- Closes the back of a hand-held tester, locates its cell, supports its USB socket and anchors a hand strap.
- Datum: shot axis x = 0, work face z = 0; depth is measured inward from the cover's seat.
- Case rebate: x -8.2 to 20.2, z 15.0 to 68.2, 1.5 mm deep; corner radii 5.5 mm below, 2.8 mm above.
- Tapped M1.6 holes in the seat at (-4.6, 65.6), (4.6, 65.6) and (10, 17.8).
- Cell: 14 x 37 mm, 8 mm thick, centred at (12.2, 42), flat on the cover. The case wall holds its right side.
- USB socket: centred at x = 13 above the cell; its rear is about 8.9 mm deep.
- Strap ring: two turns of 0.9 mm wire at (0, 64.6), pulled with 50 N. Solid case lies behind this spot.
- The anchorage may stand out 7 mm.
- Dry workshop, -10 to 40 °C. 1,200 a year, with a tool as simple as possible.

Four jobs in one piece justify a mould, and PC-ABS gives a tough, stiff cover. The plate is 1.5 mm thick, flush with the case, with 0.1 mm of gap round it and 1° of draft.

The strap eye's opening tapers from 2.6 mm, enough for 1.8 mm of stacked wire. The opening is formed through the plate from inside, so the tool needs no slide; the solid case behind closes it. The legs are 1.5 mm thick and 4 mm wide at the seat, with 0.4 mm root fillets. An upward pull of 50 N loads them near the plastic's strength if one leg works alone, so the eye needs a pull test.

Ribs 1.1 mm thick and 3.5 mm high frame three sides of the cell with 0.4 mm of gap; the wall does the fourth. A post at the upper rib, 8.9 mm high, backs the socket. Three countersunk holes keep the screws flush.

The part in CadQuery (millimetres):

```python
"""Back cover. Its ribs stiffen it and frame the cell; its post backs the USB socket against a pull on the plug.

x and z are the brief's. y = 0 is the shot axis and y grows toward the back; the cover's seat is at y = 7.5.
"""

import cadquery as cq

WIDTH = 30
DEPTH = 18
LEFT = -DEPTH / 2
BACK = DEPTH / 2
RIGHT = LEFT + WIDTH
TOP = 69
WALL = 1.3
SILL_Z = 15.5
SILL_R = 5
SCREW_CLEAR = 1.8
COVER_SCREWS = [(-4.6, 65.6), (4.6, 65.6), (10, 17.8)]
COVER_T, COVER_RIM, COVER_R, COVER_GAP, DRAFT = 1.5, 0.8, 2.8, 0.1, 1
COVER_Y = BACK - COVER_T
CSK_D = 3.6
EYE_Y, EYE_Z, EYE_HOLE, EYE_WALL, EYE_W, EYE_ROOT, EYE_DRAFT = 10.6, 64.6, 2.6, 1.5, 4, 0.4, 3
RIB_T, RIB_H, RIB_DRAFT, RIB_GAP, POST_X, POST_Z = 1.1, 3.5, 0.5, 0.4, 11, 66  # cradle of the cell, post behind the socket
BOARD_Y = -5.6
BOARD_T = 0.8
BOARD_BACK = BOARD_Y + BOARD_T
USB_Y = BOARD_BACK + 1.63
USB_H = 3.5
CELL_W = 14
CELL_L = 37
CELL_Z = 42
PAD_T = 0.5
CELL_X = RIGHT - WALL - PAD_T - CELL_W / 2
CELL_TOP = CELL_Z + CELL_L / 2


def level(y):
    """A plane parallel to the front face: sketches on it are (x, z), and its normal points to the front."""
    return cq.Workplane("XZ", origin=(0, y, 0))


def cover_outline(gap=0):
    """The outline of the cover as (z, x), for a plane that faces the back."""
    rim = COVER_RIM + gap
    ledge = WALL - rim
    bottom, top = SILL_Z - ledge, TOP - rim
    left, right = LEFT + rim, RIGHT - rim
    return (
        cq.Sketch()
        .polygon([(bottom, left), (top, left), (top, right), (bottom, right), (bottom, left)])
        .vertices("<X").fillet(SILL_R + ledge)
        .reset()
        .vertices(">X").fillet(COVER_R - gap)
        .reset()
    )


def arch(size):
    """The outside or the opening of the strap eye; the mould forms the opening through the cover."""
    return (
        cq.Workplane("ZX", origin=(0, COVER_Y, EYE_Z))
        .rect(size, EYE_W)
        .extrude(EYE_Y + size / 2 - COVER_Y, taper=EYE_DRAFT)
        .faces(">Y").edges("<Z or >Z")
        .fillet(0.35 * size)
    )


cover = (
    cq.Workplane("ZX", origin=(0, COVER_Y, 0))
    .placeSketch(cover_outline(COVER_GAP))
    .extrude(COVER_T, taper=DRAFT)
)

# strap eye
eye = EYE_HOLE + 2 * EYE_WALL
cover = (
    cover.union(arch(eye))
    .edges(cq.selectors.BoxSelector(
        (-EYE_W / 2, BACK - 0.01, EYE_Z - eye / 2),
        (EYE_W / 2, BACK + 0.01, EYE_Z + eye / 2),
    ))
    .fillet(EYE_ROOT)
    .cut(arch(EYE_HOLE))
)

# screws
cover = (
    cover.copyWorkplane(cq.Workplane("ZX", origin=(0, BACK, 0)))
    .pushPoints([(z, x) for x, z in COVER_SCREWS])
    .cskHole(SCREW_CLEAR, CSK_D, 90)
)

# cradle of the cell: a rib above, a rib below and one along the left side
grow = RIB_GAP + RIB_T
rib_left = CELL_X - CELL_W / 2 - grow
rib_right = CELL_X + CELL_W / 2
rib_x = (rib_left + rib_right) / 2
rib_z = CELL_L / 2 + RIB_GAP + RIB_T / 2
ribs = (
    level(COVER_Y)
    .pushPoints([(rib_x, CELL_Z - rib_z), (rib_x, CELL_Z + rib_z)])
    .rect(CELL_W + grow, RIB_T)
    .extrude(RIB_H, taper=RIB_DRAFT)
)
side_rib = (
    level(COVER_Y)
    .center(rib_left + RIB_T / 2, CELL_Z)
    .rect(RIB_T, CELL_L + 2 * grow)
    .extrude(RIB_H, taper=RIB_DRAFT)
)

# post behind the socket, rooted in the upper rib
post_l = POST_Z - CELL_TOP - RIB_GAP - RIB_T / 2
post = (
    level(COVER_Y)
    .center(POST_X, POST_Z - post_l / 2)
    .rect(RIB_T, post_l)
    .extrude(COVER_Y - USB_Y - USB_H / 2, taper=RIB_DRAFT)
)

# the roots of the ribs and the post
cover = (
    cover.union(ribs.union(side_rib))
    .union(post)
    .edges(cq.selectors.BoxSelector(
        (rib_left - 0.1, COVER_Y - 0.01, CELL_Z - CELL_L / 2 - grow - 0.1),
        (rib_right + 0.1, COVER_Y + 0.01, POST_Z + 0.1),
    ))
    .edges("not %CIRCLE")
    .fillet(RIB_GAP)
)

result = cover
```
